Between a robot's shoulder and elbow we need a link, 680 mm from axis to axis. It stands beside the arm and bolts to two reducers that face the same way.

Shoulder: output 150 mm across, eighteen M10 on 126 mm, peak 1,960 N m. Elbow: output 124 mm across, its face 2 mm further out, eighteen M8 on 106 mm and nine on 75 mm, peak 1,029 N m. The reducers' fixed noses, 160 and 134 mm across, begin 23 and 17 mm behind those faces. An 8 mm dowel clocks each output: 48 mm from the shoulder's axis toward the elbow, and 23 mm beyond the elbow's axis. For setting the axes' angles, a gauge pin on each neighbour finds a notch in the link: one 148 mm from the shoulder's axis and 51 mm to the reducers' side of the shoulder face, the other 123.5 mm from the elbow's axis and 28 mm to that side.

Beyond the elbow hang 79 kg, centred 120 mm to the reducers' side of the shoulder face. Fixed buffers meet the link 120 mm from each axis. A cable conduit, 37 mm thick, must pass along it in two sliding guides, each held by two M6 screws 58 mm apart. Screws must be reachable from outside. 400 per year.

The load hangs to one side, so the link is twisted as well as bent. With its middle about 208 mm from the load's plane, the twist is 79 × 9.81 × 0.208 = 161 N m. A closed box resists that best, and a cored sand casting in A356-T6 gives one.

The box is 132 mm high at the waist and 140 mm deep, with 9 mm walls that thin to about 7 mm toward the back of the flanks, and ends in hubs of 180 and 154 mm. A window behind each hub lets a wrench reach the reducer screws, and the conduit enters by one and leaves by the other. A milled seat in each window takes a guide.

At the shoulder, 1,960 N m over eighteen M10 at 63 mm is 1.7 kN per screw, well under the 5.7 kN that friction holds. The floor there is 20 mm thick, with spot faces for washers. Cast lugs on the inner side meet the buffers. Two pads on the back are milled first; lying with them on raised rests, since the back bows out 5 mm past them in between, the link gets both reducer seats in one clamping.

CAD program (build123d, mm):

```python
"""Link arm: x runs from the shoulder's axis to the elbow's, y toward the reducers; the shoulder face is at y = -120."""

import math
from collections import namedtuple
from functools import cache
from build123d import *

LINK_L = 680
ELBOW_DROP = 35
A3_MASTERING = -110
STOCK, DRAFT, LEAD_IN = 3, 2, 0.5  # machining stock and draft of castings, chamfer of seats
REAM_SHORT = 0.6  # a reamer stops so far above the drill's cone
PITCH = {3: 0.5, 4: 0.7, 5: 0.8, 6: 1, 8: 1.25, 10: 1.5, 12: 1.75, 16: 2, 20: 2.5}
TAP_DRILL = {3: 2.5, 4: 3.3, 5: 4.2, 6: 5, 8: 6.8, 10: 8.5, 12: 10.2, 16: 14, 20: 17.5}
CLEAR = {3: 3.4, 4: 4.5, 5: 5.5, 6: 6.6, 8: 9, 10: 11, 12: 13.5, 16: 18, 20: 22}
DOWEL = (8, 16)
Cycloid = namedtuple("Cycloid", "flange_d flange_t case_r pilot_d back nose_d nose_z out_d out_z out_r screw pin_r pin_d throw disc_t module gear_w dowel_r")
BIG = Cycloid(222, 15, 102, 180, 32, 160, 52, 150, 75, 63, 10, 77, 6, 1.3, 14, 1.25, 8, 48)
SMALL = Cycloid(190, 13, 87.5, 160, 26, 134, 33, 124, 50, 53, 8, 64, 5, 1.1, 11, 1, 7, 23)
HUB_SCREWS = 18
ELBOW_INNER_R, ELBOW_INNER_SCREWS = 37.5, 9
O_RING_LEAD = (3, 20)  # length and angle of the cone that leads it into its bore
A2_SEAT_Y = -45
STOP2_HALF = 30
STOP3_R = 120
STOP3_HALF = 44
GAUGE2_R = 148
HOLDER_PITCH = 58
HUB2_R, HUB3_R, WAIST_R, LINK_WALL, LINK_PARTING = 90, 77, 3400, 9, -146
LINK_ROWS = [(-138, 0), (-210, 3.5), (-282, 15)]  # y, and how far the flanks have leant in
LINK_BOW = [(-100, -154), (-40, -179), (40, -222), (126, -255), (230, -273), (350, -278), (470, -273), (570, -250), (640, -213), (710, -174), (765, -154)]
LINK_PADS, LINK_FLOORS = ((185, -273), (509, -273)), (-140, -134)
LINK_GUIDES = ((95, -183), (598, -173))
A3_SEAT_Y = -72
X, Y, Z = Vector(1, 0, 0), Vector(0, 1, 0), Vector(0, 0, 1)


def facing(origin, normal, x_dir=None):
    """A plane whose x lies along the piece's x, or along its y if it faces along x."""
    return Plane(origin, x_dir or (Y if abs(normal.X) > 0.01 else X), normal)


def side(y):
    """The side view (x, z), seen from -y."""
    return facing((0, y, 0), -Y)


def polar(r, angle, about=(0, 0)):
    return about[0] + r * math.cos(math.radians(angle)), about[1] + r * math.sin(math.radians(angle))


def ring(r, count, first=0):
    return [polar(r, first + 360 * k / count) for k in range(count)]


def grid(w, h, about=(0, 0)):
    return sorted({(about[0] + i * w / 2, about[1] + j * h / 2) for i in (-1, 1) for j in (-1, 1)})


def outline(corners, on=Plane.XY):
    """A face through corners (x, y) or (x, y, radius)."""
    runs = []
    for before, corner, after in zip([corners[-1], *corners], corners, [*corners[1:], corners[0]]):
        p = Vector(corner[:2])
        if len(corner) == 2:
            runs.append((p,))
            continue
        u, v = (Vector(before[:2]) - p).normalized(), (Vector(after[:2]) - p).normalized()
        half, r = math.acos(u.dot(v)) / 2, corner[2]
        runs.append((p + u * (r / math.tan(half)), p + (u + v).normalized() * (r / math.sin(half) - r), p + v * (r / math.tan(half))))
    edges = []
    for run, following in zip(runs, [*runs[1:], runs[0]]):
        edges += [Edge.make_three_point_arc(*run)] if len(run) == 3 else []
        edges += [Edge.make_line(run[-1], following[0])] if (run[-1] - following[0]).length > 1e-6 else []
    return face_of(edges, on)


def face_of(edges, on=Plane.XY):
    face = Face(Wire(edges))
    return on * (face if face.normal_at().Z > 0 else -face)


def rectangle(w, h, r=0, on=Plane.XY, at=(0, 0)):
    return outline([(at[0] + i * w / 2, at[1] + j * h / 2, r)[:3 if r else 2] for i, j in ((-1, -1), (1, -1), (1, 1), (-1, 1))], on)


def disc(d, on=Plane.XY, at=(0, 0)):
    return face_of([Edge.make_circle(d / 2, Plane((*at, 0)))], on)


def egg(a, ra, b, rb, on=Plane.XY):
    """Two circles and the tangents between them."""
    way = math.degrees(math.atan2(b[1] - a[1], b[0] - a[0]))
    spread = math.degrees(math.acos((ra - rb) / math.dist(a, b)))
    p = [polar(ra, way + t, a) for t in (spread, 180, -spread)] + [polar(rb, way + t, b) for t in (-spread, 0, spread)]
    return face_of([Edge.make_three_point_arc(*p[:3]), Edge.make_line(p[2], p[3]), Edge.make_three_point_arc(*p[3:]), Edge.make_line(p[5], p[0])], on)


def under_curve(curve, corners, on):
    """A face bounded by a spline and closed through corners."""
    way = [curve[-1], *corners, curve[0]]
    return face_of([Edge.make_spline([Vector(p) for p in curve]), *(Edge.make_line(p, q) for p, q in zip(way, way[1:]))], on)


def spin(profile, on=Plane.XY, mode=Mode.ADD):
    """Revolves a half section (r, z) about the normal of a plane."""
    revolve(outline(profile, Plane(on.origin, on.x_dir, -on.y_dir)), Axis(on.origin, on.z_dir), mode=mode)


def rod(d, z0, z1, on=Plane.XY, spots=((0, 0),), mode=Mode.ADD):
    extrude([disc(d, on.offset(z0), spot) for spot in spots], z1 - z0, dir=on.z_dir, mode=mode)


def pad(face, height, edge=0, draft=DRAFT, mode=Mode.ADD):
    """A cast boss: drafted, with its top edge rounded."""
    way = face.normal_at()
    solid = Solid.extrude(face, way * height)
    if draft:
        solid = solid.draft([f for f in solid.faces() if abs(f.normal_at().dot(way)) < 0.01], Plane(face.center(), z_dir=way), draft)
    add(solid.fillet(edge, solid.faces().sort_by(Axis((0, 0, 0), way))[-1].edges()) if edge else solid, mode=mode)


def blend(radius):
    """Rounds the hollow corners that the last feature left on a casting."""
    fillet(edges(Select.NEW), radius)


CENTRE = ((0, 0),)
Faced = namedtuple("Faced", "on d inner height spots", defaults=(0, STOCK + 1, CENTRE))  # a round or ring-shaped face
Flat = namedtuple("Flat", "on w h r height spots", defaults=(8, STOCK + 1, CENTRE))  # an oblong face, pocket or keyway
Bore = namedtuple("Bore", "on d depth cored fit lead_in spots", defaults=(0, True, True, CENTRE))  # cored: the hole that is there before
Tapped = namedtuple("Tapped", "on spots d depth through fine", defaults=(0, 0))  # through: how far the core drill runs if it breaks out; fine: a fine pitch
Drilled = namedtuple("Drilled", "on spots d depth reamed", defaults=(False,))
Mouth = namedtuple("Mouth", "on d spots", defaults=(CENTRE,))  # the lead-in of a bore for an O-ring
Sunk = namedtuple("Sunk", "on spots d depth above", defaults=(0,))  # counterbores and spot faces


def core_depth(hole):
    return hole.through or hole.depth + 2 * PITCH[hole.d]


def core_d(hole):
    return hole.d - hole.fine if hole.fine else TAP_DRILL[hole.d]


def pilot_d(hole):
    return hole.d - (0.2 if hole.d < 13 else 0.5) * hole.reamed


def cutter(f):
    """The room that one feature takes, round the origin."""
    if isinstance(f, Flat):
        return Solid.extrude(rectangle(f.w, f.h, f.r), Z * f.height)
    r, point = f.d / 2, math.tan(math.radians(20))
    if isinstance(f, Faced):
        half = [(f.inner / 2, 0), (r, 0), (r, f.height), (f.inner / 2, f.height)]
    elif isinstance(f, Bore):
        half = [(0, 0), (0, -f.depth), (r, -f.depth), *([(r, -LEAD_IN), (r + LEAD_IN, 0)] if f.fit and f.lead_in else [(r, 0)])]
    elif isinstance(f, Mouth):
        deep, slope = O_RING_LEAD
        half = [(0, 0), (0, -deep), (r, -deep), (r + deep * math.tan(math.radians(slope)), 0)]
    elif isinstance(f, Tapped):
        core, deep = core_d(f) / 2, core_depth(f)
        half = [(0, 0), *([(0, -deep - core * point), (core, -deep), (core, -f.depth)] if deep > f.depth else [(0, -deep)]), (r, -f.depth), (r, 0)]
    elif isinstance(f, Drilled) and f.reamed:
        pilot, deep = pilot_d(f) / 2, f.depth + REAM_SHORT
        half = [(0, 0), (0, -deep - pilot * point), (pilot, -deep), (pilot, -f.depth), (r, -f.depth), (r, 0)]
    elif isinstance(f, Drilled):
        half = [(0, 0), (0, -f.depth - r * point), (r, -f.depth), (r, 0)]
    else:
        half = [(0, f.above), (0, -f.depth), (r, -f.depth), (r, f.above)]
    return Solid.revolve(outline(half, Plane.XZ), 360, Axis.Z)


def machine(features):
    if features:
        add([f.on.location * Pos(*spot) * cutter(f) for f in features for spot in f.spots], mode=Mode.SUBTRACT)


def turned_over(plane, offset=0):
    return Plane(plane.origin + plane.z_dir * offset, plane.x_dir, -plane.z_dir)


def dowel_hole(seat, spots):
    return Drilled(seat, spots, DOWEL[0], DOWEL[1] / 2 + 0.5, True)


HUB2, HUB3 = facing((0, A2_SEAT_Y - BIG.out_z, 0), Y), facing((LINK_L, A3_SEAT_Y - SMALL.out_z, 0), Y)
FLOOR2, FLOOR3 = (facing((x, y, 0), -Y) for x, y in zip((0, LINK_L), LINK_FLOORS))
LINK_GUIDE_SEATS = [facing((x, y, 0), -Y, -Z) for x, y in LINK_GUIDES]
HUB_SKIRTS, NOSE_PLAY = (52, 30), 2  # how far each hub reaches over its reducer, and the room round the reducer's nose
A3_GAUGE = facing((45, -61, 150), Y)  # on the arm
NOTCHES = [facing((GAUGE2_R, -69, 0), Y), facing((A3_GAUGE.offset(-31).origin - Z * ELBOW_DROP).rotate(Axis.Y, A3_MASTERING) + X * LINK_L, Y)]
SHOULDER_SPOTS = ring(BIG.out_r, HUB_SCREWS, 10)
ELBOW_SPOTS = ring(SMALL.out_r, HUB_SCREWS, 10) + ring(ELBOW_INNER_R, ELBOW_INNER_SCREWS)
RIB_PAD_HOLES = Tapped(side(LINK_PARTING), [polar(95.5, a) for a in (-91, -131)], 4, 8)


def link_section(y, inset):
    """Both hubs, and the hollow arcs of the waist between them."""
    ra, rb = HUB2_R + WAIST_R, HUB3_R + WAIST_R
    cx = (LINK_L ** 2 + ra ** 2 - rb ** 2) / (2 * LINK_L)
    centre, far = Vector(cx, math.sqrt(ra ** 2 - cx ** 2)), Vector(LINK_L, 0)
    upper = [centre * ((HUB2_R - inset) / ra), centre - Y * (WAIST_R + inset), far + (centre - far) * ((HUB3_R - inset) / rb)]
    lower = [Vector(p.X, -p.Y) for p in reversed(upper)]
    arcs = [upper, [upper[2], far + X * (HUB3_R - inset), lower[0]], lower, [lower[2], X * (inset - HUB2_R), upper[0]]]
    return face_of([Edge.make_three_point_arc(*arc) for arc in arcs], side(y))


def link_beam(wall):
    with BuildPart() as beam:
        loft([link_section(y - wall, inset + wall) for y, inset in LINK_ROWS])
        extrude(under_curve([(x, y + wall) for x, y in LINK_BOW], [(765, -320), (-100, -320)], Plane.XY.offset(-120)), 240, mode=Mode.SUBTRACT)
        ends = [f for f in beam.faces() if abs(f.normal_at().Y) > 0.7]
        fillet([edge for f in ends for edge in f.edges()], 7) if not wall else None
    return beam.part


@cache
def link_skin():
    with BuildPart() as skin:
        add(link_beam(0))
        for hub, r, skirt in zip((HUB2, HUB3), (HUB2_R, HUB3_R), HUB_SKIRTS):
            spin([(0, -22), (r - 0.9, -22), (r - 1.5 - skirt / 45, skirt, 1.5), (0, skirt)], hub)
            blend(8)
        for x, y in LINK_PADS:
            pad(rectangle(34, 62, 9, side(y + 16), (x, 0)), 16 + 2, 1.5)
            blend(3)
        inner = turned_over(side(-142))
        pad(rectangle(64, 2 * STOP2_HALF + 1.6, 6, inner, (108, 0)), 59, 3, 1)  # stop lugs
        pad(rectangle(40, 2 * STOP3_HALF + 1.2, 6, inner, (LINK_L - STOP3_R, 0)), 50, 4, 1)
        pad(egg((128, 0), 10, (GAUGE2_R, 0), 12.5, inner), 56, 2, 1)
        pad(disc(18, inner, (GAUGE2_R, 0)), 142 + NOTCHES[0].origin.Y, 2, 1)
        marks = [(*polar(r, a), 3) for r, a in ((80, -86), (100, -86), (100, -95), (95, -96))] + [(*polar(99, -111), 80)] + \
                [(*polar(r, a), 3) for r, a in ((95, -126), (100, -127), (100, -136), (80, -136))]
        pad(-outline([p if p[2] > 3 else (*p[:2], 1.5) for p in marks], side(LINK_PARTING)), 13, 0)  # rib with two pads
        blend(2)
        pad(-disc(20, side(LINK_PARTING), polar(HUB3_R, 18, (LINK_L, 0))), 33, 4)
    return skin.part


@cache
def link_room():
    with BuildPart() as room:
        add(link_beam(LINK_WALL))
        extrude(rectangle(LINK_L - 80, 300, on=side(-100), at=(LINK_L / 2, 0)), 200, mode=Mode.INTERSECT)
        for floor, hub_r, end, end_r in ((FLOOR2, 75, 86, 42), (FLOOR3, 63, -76, 38)):
            pad(egg((0, 0), hub_r, (end, 0), end_r, facing((floor.origin.X, -149, 0), -Y)), 150, draft=-1)
            rod(2 * hub_r - 2, 2, 20, floor)
        pad(disc(84, turned_over(FLOOR2, 3)), 9, 2)
        for x, y in LINK_GUIDES:
            pad(rectangle(26, 72, 7, side(-144), (x, 0)), -144 - y + STOCK, mode=Mode.SUBTRACT)
    return room.part


def hub_room(hub, reducer):
    """The hollow of a hub as cast; it is milled to take the reducer's nose."""
    with BuildPart() as room:
        spin([(0, 5), (reducer.nose_d / 2 + NOSE_PLAY - STOCK - 1, 5, 3), (reducer.nose_d / 2 + NOSE_PLAY - STOCK + 1, 90), (0, 90)], hub)
    return room.part


LINK_CUTS = [*(Bore(hub.offset(skirt + 1), c.nose_d + 2 * NOSE_PLAY, skirt - 4, c.nose_d, fit=False) for hub, c, skirt in zip((HUB2, HUB3), (BIG, SMALL), HUB_SKIRTS)),
             Bore(HUB2.offset(5), BIG.out_d, 5), Bore(HUB3.offset(5), SMALL.out_d, 5), dowel_hole(HUB2, [(BIG.dowel_r, 0)]), dowel_hole(HUB3, [(SMALL.dowel_r, 0)]), RIB_PAD_HOLES,
             Drilled(HUB2, SHOULDER_SPOTS, CLEAR[10], 23), Drilled(HUB3, ELBOW_SPOTS, CLEAR[8], 15), Sunk(FLOOR2, SHOULDER_SPOTS, 21, 0, 3), Sunk(FLOOR3, ELBOW_SPOTS, 17, 0, 3),
             *(cut for seat in LINK_GUIDE_SEATS for cut in (Flat(seat, 73, 28), Tapped(seat, grid(HOLDER_PITCH, 0), 6, 14))),
             *(cut for x, y in LINK_PADS for cut in (Flat(side(y), 44, 72, spots=[(x, 0)]), Tapped(side(y), grid(0, 32, (x, 0)), 8, 20, 20))),
             *(Drilled(notch, CENTRE, 6, 0.5) for notch in NOTCHES)]

with BuildPart() as link:
    add(link_skin())
    add([link_room(), hub_room(HUB2, BIG), hub_room(HUB3, SMALL)], mode=Mode.SUBTRACT)
    machine(LINK_CUTS)

result = link.part
```
